Each drone carries two lamps, so we need 4,000 of these sealed bodies a year. They work in seawater at 100 m (10 bar), up to 35 °C, and must carry the heat of a 12 W LED to the water.

From the back face, on the axis:

- Hull: a 2 mm rib with a 29.2 mm round opening, 10.5 mm ahead, locates the body. A 1.5 mm rib at 3.5 mm, with a slot 24.2 mm wide, stops it turning. The hull passes 34.4 mm.
- Cable fitting: M8, 9 mm long, sealing on the back face, 6 mm off the axis along the slot's sides. Its cable needs a 5 mm way through.
- Window: 28 x 4 mm, seated at 36 mm, over a 24 x 1.5 mm O-ring.
- Window's ring nut: M30 x 1, 7 mm of thread; its skirt reaches 8.4 mm behind the seat and must not bottom.
- LED disc, 21 mm, with two M2 x 5 screws 16 mm apart across the slot; with its 21.8 mm reflector it stacks 11.7 mm high.

Heat and sealing both point to solid metal, so the body is turned from 6061-T6 bar, then milled. The LED and its reflector need a 22 mm bore only 12 mm deep, which leaves a back 24 mm thick. Even if all 12 W ran its full length, the drop would be 12 x 0.024 / (167 x 0.00091) = 1.9 K. The same metal holds the M8 thread, 13 mm deep, and the M2 threads, 5.5 mm deep, without their meeting.

A groove 3 mm wide, with a 29 mm floor, takes the round rib. Two flats, 24 mm apart and 5 mm long, fit the slot.

The window's O-ring lies in a face groove 1.15 mm deep, which squeezes its 1.5 mm cord by 23%. The ring nut's shoulder is 9 mm behind the seat, so the skirt stays 0.6 mm clear, with a relief behind the thread. There the wall is 3.2 mm and the hoop stress at 10 bar about 14.2/3.2 = 4.4 MPa.

The part in FreeCAD (millimetres):

```python
"""Lamp body."""

import FreeCAD as App
import Part
from FreeCAD import Vector

GLAND_D = 8
GLAND_BORE = 5
LAMP = dict(d=34, bore=22, length=36, back=24, thread=30, ring=24, offset=-6)
WINDOW_CORD = 1.5
POD_THREAD = 7
NECK = 5
POD_GROOVE = (9, 12, 2.5)
LED_SCREWS_R = 8
M2_DEPTH = 5.5
GLAND_TAP = 13


def half_section(points):
    """A half section (r, z) to revolve about Z; a third number chamfers that corner."""
    corners = chamfered(points)
    return Part.Face(Part.makePolygon([*corners, corners[0]]))


def chamfered(points):
    corners = []
    for before, (r, z, *size), after in zip([points[-1], *points], points, [*points[1:], points[0]]):
        corner = Vector(r, 0, z)
        ways = [(Vector(p[0], 0, p[1]) - corner).normalize() * size[0] for p in (before, after)] if size else [Vector()]
        corners += [corner + way for way in ways]
    return corners


def optic_profile(size):
    outside, thread, length, (start, end, depth) = size["d"] / 2, size["thread"] / 2, size["length"], POD_GROOVE
    shoulder = length - POD_THREAD - 2
    return [(0, 0), (outside, 0, 0.5), (outside, start), (outside - depth, start), (outside - depth, end), (outside, end), (outside, shoulder, 0.3), (thread - 0.8, shoulder), (thread - 0.8, shoulder + 2),
            (thread, shoulder + 2), (thread, length, 0.6), (size["bore"] / 2, length), (size["bore"] / 2, size["back"]), (0, size["back"])]


def window_groove(size):
    """Inner and outer radius and depth of the O-ring's groove under the window."""
    middle = (size["ring"] + WINDOW_CORD) / 2
    return middle - 1, middle + 1, 1.15


size = LAMP
screws_r = LED_SCREWS_R

inner, outer, depth = window_groove(size)
body = half_section(optic_profile(size)).revolve(Vector(0, 0, 0), Vector(0, 0, 1), 360)

groove_base = Vector(0, 0, size["length"] - depth)
body = body.cut(Part.makeCylinder(outer, depth, groove_base).cut(Part.makeCylinder(inner, depth, groove_base)))

for x in (-size["d"] / 2, size["d"] / 2):  # flats that keep it from turning in its cradle
    body = body.cut(Part.makeBox(2 * NECK, size["d"], NECK, Vector(x - NECK, -size["d"] / 2, 0)))

body = body.cut(Part.makeCylinder(GLAND_D / 2, GLAND_TAP, Vector(0, size["offset"], 0)))
body = body.cut(Part.makeCylinder(GLAND_BORE / 2, size["back"], Vector(0, size["offset"], 0)))

for x in (-screws_r, screws_r):
    body = body.cut(Part.makeCylinder(2 / 2, 2 * M2_DEPTH, Vector(x, 0, size["back"] - M2_DEPTH)))

result = body.removeSplitter()
Part.show(result)
```
